Design the folding blade for a drone propeller that turns clockwise seen from above. Two blades make a rotor, which gives up to 115 N at 3,300 rpm and may sweep no more than 840 mm. Each blade pivots on an 8 mm bolt, parallel to the shaft and 35 mm from it, between two 22 mm washers that stand 7 mm apart; the hub's central boss has a radius of 18 mm. The blade must swing 94 degrees each way to fold. It works in sun, rain and flying grit, and 32,000 are wanted a year.

Moulding gives a twisted, cambered blade at a price that lets a farmer replace it, and PA6-GF30 adds the stiffness that plain nylon lacks. The tip lies 384 mm from the pivot, so the rotor sweeps 838 mm.

The chord is widest, 66 mm in plan, at 100 mm from the pivot. Its angle falls from 18 degrees near the root to 7.5 at the tip, which moves faster. Thickness drops from 4.4 to 1.8 mm to keep the outer mass low. I estimate 74 g centred 193 mm from the shaft: 0.074 × 0.193 × 346² = 1.7 kN of pull. On about 81 mm² at the neck that is 21 MPa, before bending, so a spin test is due.

The 26 mm eye fills the 7 mm between the washers and clears the boss by 4 mm. Pockets from both faces core it out, so that it cools without sinking.

The model, in CadQuery:

```python
"""CW blade."""

import math
import cadquery as cq

PROPELLER_D = 838
PIN_D = 8
BLADE_PIVOT = 35
BLADE_EYE_D = 26
BLADE_T = 7
BLADE_ROWS = [  # distance from the pivot, leading edge, trailing edge, thickness, angle of the chord
    (8, 9, -9, 4.4, 0), (22, 12, -12, 4.4, 0), (45, 16, -21, 4.4, 11), (72, 22, -37, 4.4, 18), (100, 24, -42, 4.4, 17),
    (160, 22, -39, 4.2, 13.5), (230, 18, -32, 3.6, 11), (300, 14, -25, 3, 9), (360, 9, -19, 2.4, 8), (PROPELLER_D // 2 - BLADE_PIVOT, -1, -15, 1.8, 7.5)]


def sin(degrees):
    return math.sin(math.radians(degrees))


def cos(degrees):
    return math.cos(math.radians(degrees))


def tan(degrees):
    return math.tan(math.radians(degrees))


def blade_stations(count=32):
    """The blade's rows at even steps, on curves that never overshoot them."""
    rates = [[(v - u) / (b[0] - a[0]) for u, v in zip(a, b)] for a, b in zip(BLADE_ROWS, BLADE_ROWS[1:])]
    slopes = [rates[0], *([2 * p * q / (p + q) if p * q > 0 else 0 for p, q in zip(a, b)] for a, b in zip(rates, rates[1:])), rates[-1]]
    for i in range(count):
        x = BLADE_ROWS[0][0] + (BLADE_ROWS[-1][0] - BLADE_ROWS[0][0]) * i / (count - 1)
        k = min(sum(row[0] <= x for row in BLADE_ROWS), len(rates)) - 1
        h = BLADE_ROWS[k + 1][0] - BLADE_ROWS[k][0]
        t = (x - BLADE_ROWS[k][0]) / h
        yield [(1 + 2 * t) * (1 - t) ** 2 * a + t * (1 - t) ** 2 * h * p + t * t * (3 - 2 * t) * b + t * t * (t - 1) * h * q
               for a, b, p, q in zip(BLADE_ROWS[k], BLADE_ROWS[k + 1], slopes[k], slopes[k + 1])]


def aerofoil(x, leading, trailing, thickness, angle):
    points = []
    for turn in range(-90, 270, 15):
        y = (leading + trailing) / 2 + (leading - trailing) / 2 * cos(turn)
        camber = 0.03 * (leading - trailing) * min(angle / 5, 1) * sin(turn) ** 2
        points.append(cq.Vector(x, y, y * tan(angle) + camber + thickness / 2 * sin(turn) * (0.97 + 0.25 * cos(turn))))
    return cq.Wire.assembleEdges([cq.Edge.makeSpline(points, periodic=True, parameters=list(range(len(points) + 1)))])


def make_ccw_blade():
    blade = cq.Workplane(obj=cq.Solid.makeLoft([aerofoil(*row) for row in blade_stations()]))

    r = BLADE_EYE_D / 2
    outline = (
        cq.Sketch()
        .polygon([(19, 12.8), (-r, r), (-r, -r), (19, -12.8), (19, 12.8)])
        .vertices("<X").fillet(12.5)
        .reset()
        .vertices(">X").fillet(2)
        .reset()
    )
    eye = (
        cq.Workplane("XY")
        .placeSketch(outline)
        .extrude(BLADE_T / 2, both=True, taper=2)
        .faces(">Z").workplane(origin=(0, 0, 0))
        .hole(PIN_D + 0.2)
    )
    blade = blade.union(eye)

    # the root is cored out
    ring = (
        cq.Workplane("XY", origin=(0, 0, 1))
        .polarArray(8.7, 22.5, 360, 8)
        .circle(3.6 / 2)
        .extrude(BLADE_T, taper=-2)
    )
    neck = (
        cq.Workplane("XY", origin=(0, 0, 1.8))
        .pushPoints([(14.5, -7), (14.5, 0), (14.5, 7), (9.5, -9), (9.5, 9)])
        .circle(4 / 2)
        .extrude(BLADE_T, taper=-2)
    )
    for cores in (ring, neck):
        blade = blade.cut(cores).cut(cores.mirror("XY"))
    return blade


result = make_ccw_blade().mirror("XZ")
```
